This cap closes the motor end of a screw-driven linear axis and takes all its thrust: 400 N either way, plus 220 N sideways on the shaft. x counts from the motor face, y from the screw's axis, z from the machine bed; the screw is at z 22.5.

Motor kits need a 38 H7 recess, 2.5 deep, and four M5 holes on 29 x 36 round the screw. A bearing, 22 outside and 11 long, ends at x 22.4; an M26x1 ring, 8 long, clamps it with about 3 kN; the ring's first 3.7 mm, next to the bearing, are a plain nose 24.6 across, which reaches past the thread. The profile starts at x 21 with a 31 mm bore, M4 threads at (33.3, 31), (33.3, 6), (-24.3, 6), (-17.8, 30.5) and 3 mm dowel holes at (33, 37.5), (-19.6, 3.4).

A seal strip, 12.7 x 1, ends in the cap at y -0.5, z 41.5, in a clip 17.5 x 6 x 3 pressed from above by an M2.5 screw at x 17, y 5.7. A buffer with a 3.3 mm soft stem sits at (-13.5, 47.5). The profile alone may touch the bed. We need 3,000 a year.

The recess, the ring's thread and the bearing seat must share one axis, so all three are cut from the motor side in one set-up. At 3,000 a year a block sawn from 6061-T6 flat bar and milled does this without a casting tool.

The block is 21 mm thick, too short for ring and bearing behind the recess. A 30 mm boss therefore carries the bearing's shoulder 3.5 mm into the profile's bore. The shoulder is 2.1 mm thick; 3 kN shears it over π × 22 × 2.1 = 145 mm², about 21 MPa. The ring's core hole stops 0.5 mm past the bearing's face, so the ring meets the bearing and not the cap.

The M4 heads sink 0.3 mm below the recess floor, because one counterbore cuts into the recess. Two 3 mm dowels set the position, and the screws only clamp. The underside stands 0.3 mm clear of the bed.

A window 7 mm deep in the inner face takes strip and clip, with the M2.5 thread above it. The cap is anodised, with threads and seats masked.

CAD program (CadQuery, mm):

```python
"""Drive cap."""

import math
import cadquery as cq

AXIS_Z = 22.5  # the screw above the base
BREAK = 0.3  # chamfer on edges and at the mouths of holes
LEAD_IN = 0.5  # chamfer on seats, bosses and shaft ends
PITCH = {1.6: 0.35, 2.5: 0.45, 3: 0.5, 4: 0.7, 5: 0.8}
CLEAR = {1.6: 1.8, 3: 3.4, 4: 4.5}
COUNTERBORE = {1.6: 3.2, 3: 6, 4: 8}
DRILL_POINT = 140
CAP_Y0, CAP_Y1, CAP_H = -30, 39, 50.5
CAP_Z0 = 0.3  # the cap stands clear of the machine's bed, so that the axis rests on its profile
CAP_SHOULDER_Y, CAP_SHOULDER_R, CAP_EDGE_R = -17, 25, 0.8
DRIVE_CAP_T = 21
CAP_SCREWS = [(33.3, 31), (33.3, 6), (-24.3, 6), (-17.8, 30.5)]  # y, z
CAP_M, CAP_SINK = 4, 6.8  # the heads lie 0.3 under the floor of the motor's recess
CAP_DOWELS = [(33, 37.5), (-19.6, 3.4)]
CAP_DOWEL_D = 3
CAP_DOWEL_IN = 6
BOSS_D, BOSS_L = 30, 3.5  # carries the fixed bearing's shoulder, clear of the profile's bore
RECESS_D, RECESS_DEEP = 38, 2.5
MOTOR_M, MOTOR_DY, MOTOR_DZ, MOTOR_THREAD, MOTOR_DEEP = 5, 29, 36, 12, 15
MOTOR_HOLES = [(i * MOTOR_DY / 2, AXIS_Z + k * MOTOR_DZ / 2) for i, k in ((1, 1), (1, -1), (-1, -1), (-1, 1))]
BUFFER_AT = (-13.5, 47.5)
BUFFER_HOLE = 3
BUFFER_HOLE_DEEP = 5
CLAMP_M = 2.5
CLAMP_Y = 5.7
CLAMP_IN = 4
WINDOW_Y0, WINDOW_Y1, WINDOW_H, WINDOW_DEEP = -8.6, 11.5, 3, 7  # takes the band's end and its clip
PROFILE_H = 44
GROOVE_DEEP = 2.5
RING_X = 3.4
RING_M = 26
RING_PITCH = 1
RING_T = 8
TAP_ROOM = 1.5 * RING_PITCH
RING_DRAW = 0.5
BEARING_D = 22
FIXED_W = 11
SHOULDER_D = 18
FIXED_X = RING_X + RING_T
CORE_X = FIXED_X + RING_DRAW
THREAD_X0 = FIXED_X + FIXED_W
BAND_Z0 = PROFILE_H - GROOVE_DEEP
CLIP_T = 0.3
CLIP_BITE = 0.1
WINDOW_Z0 = BAND_Z0 + CLIP_BITE - CLIP_T


def drop(radius, run):
    """How far a rounded shoulder falls over that run."""
    return radius - math.sqrt(radius**2 - run**2)


def face_at(point, normal):
    """A place on a face, with z pointing out of the metal."""
    return cq.Plane(origin=point, normal=normal).location


def bore(d, depth, mouth=0.0, point=0):
    """The room of a hole that goes down from z = 0, with a chamfer at its mouth and a drill's point of that angle."""
    tip = d / 2 / math.tan(math.radians(point / 2)) if point else 0
    rim = [(d / 2 + mouth, 0), (d / 2, -mouth)] if mouth else [(d / 2, 0)]
    profile = [(0, 0), *rim, (d / 2, -depth), (0, -depth - tip)]
    return cq.Workplane("XZ").polyline(profile).close().revolve(360, (0, 0, 0), (0, 1, 0)).val()


def cut_holes(part, places, *rooms):
    """Takes these rooms out of the part, at each place."""
    for room in rooms:
        part = part.cut(cq.Workplane().newObject([room.moved(place) for place in places]))
    return part


def tapped(m, thread, depth):
    """A blind tapped hole: the thread at its major diameter, and the core drill under it."""
    return bore(m, thread, BREAK), bore(m - PITCH[m], depth, point=DRILL_POINT)


out, inward = (-1, 0, 0), (1, 0, 0)
shoulder_run = CAP_SHOULDER_Y - CAP_Y0
side_top = CAP_H - drop(CAP_SHOULDER_R, shoulder_run)

cap = (
    cq.Workplane("YZ")
    .moveTo(CAP_Y0, side_top)
    .lineTo(CAP_Y0, CAP_Z0)
    .lineTo(CAP_Y1, CAP_Z0)
    .lineTo(CAP_Y1, CAP_H)
    .lineTo(CAP_SHOULDER_Y, CAP_H)
    .threePointArc(
        (CAP_SHOULDER_Y - shoulder_run / 2, CAP_H - drop(CAP_SHOULDER_R, shoulder_run / 2)),
        (CAP_Y0, side_top),
    )
    .close()
    .extrude(DRIVE_CAP_T)
    .edges("|X")
    .edges("<Y or >Y")
    .fillet(CAP_EDGE_R)
    .faces("<X")
    .edges()
    .chamfer(BREAK)
)

cap = cut_holes(
    cap,
    [face_at((0, *at), out) for at in CAP_SCREWS],
    bore(COUNTERBORE[CAP_M], CAP_SINK, BREAK),
    bore(CLEAR[CAP_M], DRIVE_CAP_T),
)
cap = cut_holes(
    cap,
    [face_at((DRIVE_CAP_T, *at), inward) for at in CAP_DOWELS],
    bore(CAP_DOWEL_D, CAP_DOWEL_IN + 1, BREAK, DRILL_POINT),
)
cap = cut_holes(
    cap,
    [face_at((DRIVE_CAP_T, *BUFFER_AT), inward)],
    bore(BUFFER_HOLE, BUFFER_HOLE_DEEP, BREAK, DRILL_POINT),
)

# window for the band
window = (
    cq.Workplane("YZ", origin=(DRIVE_CAP_T, 0, 0))
    .center((WINDOW_Y0 + WINDOW_Y1) / 2, WINDOW_Z0 + WINDOW_H / 2)
    .slot2D(WINDOW_Y1 - WINDOW_Y0, WINDOW_H)
    .extrude(-WINDOW_DEEP)
)
clamp = (
    cq.Workplane("XY", origin=(DRIVE_CAP_T - CLAMP_IN, CLAMP_Y, CAP_H))
    .circle(CLAMP_M / 2)
    .extrude(-(CAP_H - WINDOW_Z0 - 1))
)
cap = cap.cut(window).cut(clamp)

boss = (
    cq.Workplane("YZ", origin=(DRIVE_CAP_T, 0, AXIS_Z))
    .circle(BOSS_D / 2)
    .extrude(BOSS_L)
    .faces(">X")
    .edges()
    .chamfer(LEAD_IN)
)

# the motor's recess, and the bores for ring, bearing and shoulder
bores = (
    cq.Workplane("XY", origin=(0, 0, AXIS_Z))
    .polyline(
        [
            (0, 0),
            (0, RECESS_D / 2 + LEAD_IN),
            (LEAD_IN, RECESS_D / 2),
            (RECESS_DEEP, RECESS_D / 2),
            (RECESS_DEEP, RING_M / 2 + BREAK),
            (RECESS_DEEP + BREAK, RING_M / 2),
            (CORE_X - TAP_ROOM, RING_M / 2),
            (CORE_X - TAP_ROOM, (RING_M - RING_PITCH) / 2),
            (CORE_X, (RING_M - RING_PITCH) / 2),
            (CORE_X, BEARING_D / 2 + LEAD_IN),
            (CORE_X + LEAD_IN, BEARING_D / 2),
            (THREAD_X0, BEARING_D / 2),
            (THREAD_X0, SHOULDER_D / 2),
            (DRIVE_CAP_T + BOSS_L, SHOULDER_D / 2),
            (DRIVE_CAP_T + BOSS_L, 0),
        ]
    )
    .close()
    .revolve(360, (0, 0, 0), (1, 0, 0))
)
cap = cap.union(boss).cut(bores)

cap = cut_holes(
    cap,
    [face_at((0, *at), out) for at in MOTOR_HOLES],
    *tapped(MOTOR_M, MOTOR_THREAD, MOTOR_DEEP),
)

result = cap
```
